If its control fails, a swinging shaker must be caught before its coils hit their magnets. This part stands on the stage plate and carries two bumpers. Datum: the middle of its foot, y along the carrier's swing.
- Foot: M8 screws from below at (±11, ±58), reaching 13.5 mm in; 8 mm dowels, 10 proud, at (0, ±35).
- Carrier: a slot with walls at y = ±54.5, between heights 160 and 206. Its closed end lies at x = −33. A rib closes it above, at 206.
- Bumpers: 40 in diameter, 20 thick, with M8 studs 20 long. They face both ways at height 182, with 9.5 mm free to each wall.
- A runaway presses one bumper with about 9 kN.
- Two in each shaker, 40 a year.

The slot, the gaps and the bumpers fix the head: 2 × (54.5 − 9.5 − 20) = 50 mm wide. It ends at 202, level with the bumpers' upper edge and 4 mm below the rib. The 40 mm thickness matches the bumpers' diameter.

The 9 kN acts 182 mm above the foot and makes 1,640 N m. A foot 140 mm wide puts the far pair of screws 128 mm from the tipping edge, so each takes about 6.4 kN, which M8 bears. The flanks taper from the foot to the head and reach 50 mm at height 150, which is 10 mm under the carrier. The highest bending stress, near the neck, is about 17 MPa, so 6061 is ample. The neck's corners have a 24 mm radius.

The outline is milled from plate. Both bumper threads meet in the middle, leaving 10 mm between the studs. In the foot, one dowel locates in a reamed hole and the other in a slot.

The part in CadQuery (millimetres):

```python
"""Stop post."""

from math import atan2, cos, radians, sin, tan
import cadquery as cq

PITCH = {3: 0.5, 4: 0.7, 5: 0.8, 6: 1, 8: 1.25, 10: 1.5, 12: 1.75}
CORE = {3: 2.5, 4: 3.3, 5: 4.2, 6: 5, 8: 6.8, 10: 8.5, 12: 10.2}
SLIP = 0.04
DRILL_POINT = 140
PEG_SLOT_L, PEG_SLOT_W = 10, 8 + SLIP  # of two dowels, one locates in a reamed hole and the other only clocks, in a slot that points at the first
CELL_R = 12
POST_T = 40
POST_W = 50
POST_H = 202
POST_NECK = 150
POST_FOOT = 140
POST_TOE = 25
POST_SCREW = (11, 58)
POST_PEG = 35
BUMPER_Z = 182


def drill(points, d, depth, pilot_d, pilot_depth):
    """Blind holes up from the foot, each with its pilot and drill point."""
    point = pilot_d / 2 / tan(radians(DRILL_POINT / 2))
    tool = (
        cq.Workplane("XZ")
        .polyline([
            (0, 0),
            (d / 2, 0),
            (d / 2, depth),
            (pilot_d / 2, depth),
            (pilot_d / 2, pilot_depth),
            (0, pilot_depth + point),
        ])
        .close()
        .revolve(360, (0, 0), (0, 1))
        .val()
    )
    return cq.Workplane("XY").pushPoints(points).eachpoint(lambda loc: tool.moved(loc))


POST_FEET = [(x, y) for y in (-POST_SCREW[1], POST_SCREW[1]) for x in (-POST_SCREW[0], POST_SCREW[0])]
POST_TAPS = drill(POST_FEET, 8, 18, CORE[8], 18 + 2 * PITCH[8])
PEG_HOLE = drill([(0, -POST_PEG)], 8, 11, 8 - 0.2, 11 + 1)
PEG_SLOT = cq.Workplane("XY").center(0, POST_PEG).slot2D(PEG_SLOT_L, PEG_SLOT_W, 90).extrude(11)
BUMPER_TAPS = cq.Workplane("XZ", origin=(0, POST_W / 2, BUMPER_Z)).circle(8 / 2).extrude(POST_W)


def post_outline():
    r = 2 * CELL_R
    lean = atan2((POST_FOOT - POST_W) / 2, POST_NECK - POST_TOE)
    y, z = POST_W / 2 + r, POST_NECK + r * tan(lean / 2)  # centre of the neck fillet
    low, mid, high = [(y - r * cos(a), z - r * sin(a)) for a in (lean, lean / 2, 0)]
    return (
        cq.Workplane("YZ", origin=(-POST_T / 2, 0, 0))
        .moveTo(-POST_FOOT / 2, 0)
        .lineTo(POST_FOOT / 2, 0)
        .lineTo(POST_FOOT / 2, POST_TOE)
        .lineTo(*low)
        .threePointArc(mid, high)
        .lineTo(POST_W / 2, POST_H)
        .lineTo(-POST_W / 2, POST_H)
        .lineTo(-high[0], high[1])
        .threePointArc((-mid[0], mid[1]), (-low[0], low[1]))
        .lineTo(-POST_FOOT / 2, POST_TOE)
        .close()
    )


def make_stop_post():
    return (
        post_outline()
        .extrude(POST_T)
        .cut(POST_TAPS)
        .cut(BUMPER_TAPS)
        .cut(PEG_HOLE)
        .cut(PEG_SLOT)
    )


result = make_stop_post()
```
